Two air-piloted valves in a gripper, one normally open and one normally shut, should share one spool: 1,000 a year. Positions run from the end that faces the pilot.

- Bores: 18 mm for the pilot side, stepping at 16 to an 11 mm guide bore.
- O-rings: 15 × 1.5 at 3 and 8 × 1.5 at 18.3, both sliding.
- Return spring: 17.2 mm outside, 1.3 mm wire, between 5 and the step; 21 to 25 N.
- Strokes: 1.5 mm in one valve, stopped by its seat; 2 mm in the other, where the spool itself must stop on the step.
- Supply, 5 bar (6 at most), stands beyond the guide. O-ring friction is 25 N.
- At 31.5 a sealing poppet, 2.8 mm thick with a 4.1 mm bore, is held by an M2.5 screw.
- In the second valve the shaft passes a 5.8 mm seat; the gap should pass about 280 l/min.
- That poppet is screwed on while only the pilot end can be held.

The forces set the two diameters. At 5 bar the 18 mm piston gives 127 N; less 48 N on the 11 mm guide and 25 N of spring, 54 N remain against 25 N of friction.

The spool is turned from brass, which is quick to machine and doesn't rust; the greased O-rings stay in its grooves and slide along the bores. It runs 0.06 mm under its bores, and the grooves squeeze the O-rings by only 13%, to keep friction low.

A 13.6 mm collar fits inside the spring and ends at 14, so it meets the step after exactly 2 mm. The neck is 5.2 mm: round it the 5.8 mm seat leaves 5.2 mm², which passes about 280 l/min with a coefficient of 0.75. A 4 mm spigot centres the poppet, with an M2.5 hole in its end.

At the pilot end a small boss, 1 mm high, keeps the piston off the cap so that air reaches its whole face. Two 2 mm holes take a pin spanner.

The part in OpenSCAD (millimetres):

```openscad
// Spool.

$fn = 96;

GROOVE_W = 2;
PISTON_D = 18;
GUIDE_D = 11;
BLOW_STROKE = 2;
PLAY = 0.06;
SLIDING_GLAND = 1.3;  // two greased O-rings slide, squeezed 13%; a spool breaks away at 25 N at most, and at 15 N without air
PISTON_BACK = 1;
PISTON_FRONT = 5;
GUIDE_END = 20.5;
NECK_END = 31.5;
SPOOL_RINGS = [3, 18.3];
SPOOL_BOSS_D = 6;
SPOOL_COLLAR_D = 13.6;
SPOOL_NECK_D = 5.2;
SPOOL_LEAD = 0.3;
SPANNER_HOLES = [for (s = [-1, 1]) [s * 5.5, 0]];  // a pin spanner holds the spool while its poppet is screwed on
SPANNER_HOLE = [2, 2];  // diameter, depth
POPPET_H = 2.8;
SEAL_BORE = 4;
SPOOL_L = NECK_END + POPPET_H;
SPRING_L = 11;
SPOOL_STOP = PISTON_FRONT + SPRING_L - BLOW_STROKE;
POPPET_SCREW_HOLE = [2.05, 9, 2.5, 7.5];  // in the spool: diameter, depth, thread, thread depth
eps = 0.01;

// Contour points of an O-ring groove about z, in a shaft of diameter d that seals in bore.
function groove(d, bore, z, gland) =
    let (root = bore / 2 - gland)
    [[d / 2, z - GROOVE_W / 2], [root, z - GROOVE_W / 2], [root, z + GROOVE_W / 2], [d / 2, z + GROOVE_W / 2]];

// A hole along -z that ends in a 118 degree point, with its thread at the major diameter.
module drilled(d, depth, thread = 0, thread_depth = 0) {
    point = d / 2 / tan(59);
    mouth = thread > 0
        ? [[thread / 2, eps], [thread / 2, -thread_depth], [d / 2, -thread_depth]]
        : [[d / 2, eps]];
    rotate_extrude()
        polygon(concat([[0, eps]], mouth, [[d / 2, -depth], [0, -depth - point]]));
}

piston = PISTON_D - PLAY;
guide = GUIDE_D - PLAY;
spigot = SEAL_BORE / 2;

module spool_body() {
    rotate_extrude()
        polygon(concat(
            [[0, 0], [SPOOL_BOSS_D / 2, 0], [SPOOL_BOSS_D / 2, PISTON_BACK], [piston / 2, PISTON_BACK]],
            groove(piston, PISTON_D, SPOOL_RINGS[0], SLIDING_GLAND),
            [[piston / 2, PISTON_FRONT - SPOOL_LEAD], [piston / 2 - SPOOL_LEAD, PISTON_FRONT],
             [SPOOL_COLLAR_D / 2, PISTON_FRONT], [SPOOL_COLLAR_D / 2, SPOOL_STOP], [guide / 2, SPOOL_STOP]],
            groove(guide, GUIDE_D, SPOOL_RINGS[1], SLIDING_GLAND),
            [[guide / 2, GUIDE_END - SPOOL_LEAD], [guide / 2 - SPOOL_LEAD, GUIDE_END],
             [SPOOL_NECK_D / 2, GUIDE_END], [SPOOL_NECK_D / 2, NECK_END], [spigot, NECK_END],
             [spigot, SPOOL_L - SPOOL_LEAD], [spigot - SPOOL_LEAD, SPOOL_L], [0, SPOOL_L]]
        ));
}

difference() {
    spool_body();
    translate([0, 0, SPOOL_L])
        drilled(POPPET_SCREW_HOLE[0], POPPET_SCREW_HOLE[1], POPPET_SCREW_HOLE[2], POPPET_SCREW_HOLE[3]);
    for (p = SPANNER_HOLES)
        translate([p[0], p[1], PISTON_BACK])
            rotate([180, 0, 0])
                drilled(SPANNER_HOLE[0], SPANNER_HOLE[1]);
}
```
